This part holds the rear bearing of a hollow crank shaft, behind a 5 mm plate. The bearing is a 6003 (35 mm outside, 10 mm wide). Its outer ring must be free to slide, because the front bearing locates the shaft.

All distances run back from the plate's rear face, on the shaft's axis. The plate has a 26 H7 hole there, and four M3 countersunk screws, 10 mm long, come through it at 45 degrees on a 36 mm circle. The bearing's front face lies at 10.7 mm. A wave washer, 34.6 × 29 mm and 1.7 mm high as fitted, pushes on its outer ring with 60 N. A 21 mm sleeve turns inside, up to the bearing.

An encoder ring turns from 28 mm on, and a bracket stands 27.5 mm to one side of the axis. The bearing brings about 240 N sideways. Two a year.

Seat and spigot must share one axis, or the shaft's bearings won't line up. I turn the housing from 6061-T6.

The seat is 35 H7, so the outer ring slides under the wave washer's push. The washer rests on a shoulder 9 mm behind the plate, which puts the bearing's face at 10.7 mm. That floor must be thick: the M3 holes lie partly under the seat and, with 6 mm of thread and the drill's run-out, go 7.5 mm deep. They leave 1.5 mm.

A spigot of 25.97 mm, 4 mm long, centres the housing in the plate without passing through it. The 22 mm bore clears the turning sleeve by 0.5 mm all round. The shoulder has a relief of 30 mm, 1 mm deep.

Outside it is 46 mm, a 5.5 mm wall round the bearing and 4.5 mm short of the bracket. It ends at 20.5 mm, well before the encoder ring.

CAD program (CadQuery, mm):

```python
"""Rear housing."""

import math
import cadquery as cq

PITCH = {2: 0.4, 3: 0.5, 4: 0.7, 5: 0.8, 6: 1.0}
RUN_OUT = 3  # pitches drilled beyond a blind thread
LEAD_IN = 0.5  # chamfer of bores, pilots and shaft ends
SLIP = 0.03  # comes off a pilot that slides into an H7 bore
BEARING_D = 35
HOUSING_D, HOUSING_FLOOR, HOUSING_BORE = 46, 9, 22
HOUSING_PCD, HOUSING_TAP = 36, 6
SPIGOT_D, SPIGOT_L = 26, 4
RELIEF_D, RELIEF_L = 30, 1  # keeps the shoulder off the inner ring
REAR_HOUSING_L = 20.5


def ring_of(pcd, count, start):
    return [(pcd / 2 * math.cos(a), pcd / 2 * math.sin(a)) for a in (math.radians(start + 360 * i / count) for i in range(count))]


def tapped(points, d, deep):
    """A blind thread up from each point, with the drilled run-out beyond it."""
    holes = cq.Workplane("XY").pushPoints(points)
    thread = holes.circle(d / 2).extrude(deep)
    drilled = cq.Workplane("XY").pushPoints(points).circle((d - PITCH[d]) / 2).extrude(deep + RUN_OUT * PITCH[d])
    return thread.union(drilled)


def section(*corners):
    """Half of a round piece's section, from (diameter, z) corners."""
    return cq.Workplane("XZ").polyline([(d / 2, z) for d, z in corners]).close()


HOUSING_HOLES = ring_of(HOUSING_PCD, 4, 45)
length = REAR_HOUSING_L

seat = [(BEARING_D + 2 * LEAD_IN, length), (BEARING_D, length - LEAD_IN), (BEARING_D, HOUSING_FLOOR)]
bore = seat + [(RELIEF_D, HOUSING_FLOOR), (RELIEF_D, HOUSING_FLOOR - RELIEF_L), (HOUSING_BORE, HOUSING_FLOOR - RELIEF_L)]
spigot = SPIGOT_D - SLIP
outside = [(spigot - 2 * LEAD_IN, -SPIGOT_L), (spigot, LEAD_IN - SPIGOT_L), (spigot, 0)]
outside += [(HOUSING_D, 0), (HOUSING_D, length - LEAD_IN), (HOUSING_D - 2 * LEAD_IN, length)]
cup = section((HOUSING_BORE, -SPIGOT_L), *outside, *bore).revolve(360, (0, 0), (0, 1))
cup = cup.cut(tapped(HOUSING_HOLES, 3, HOUSING_TAP))

result = cup
```
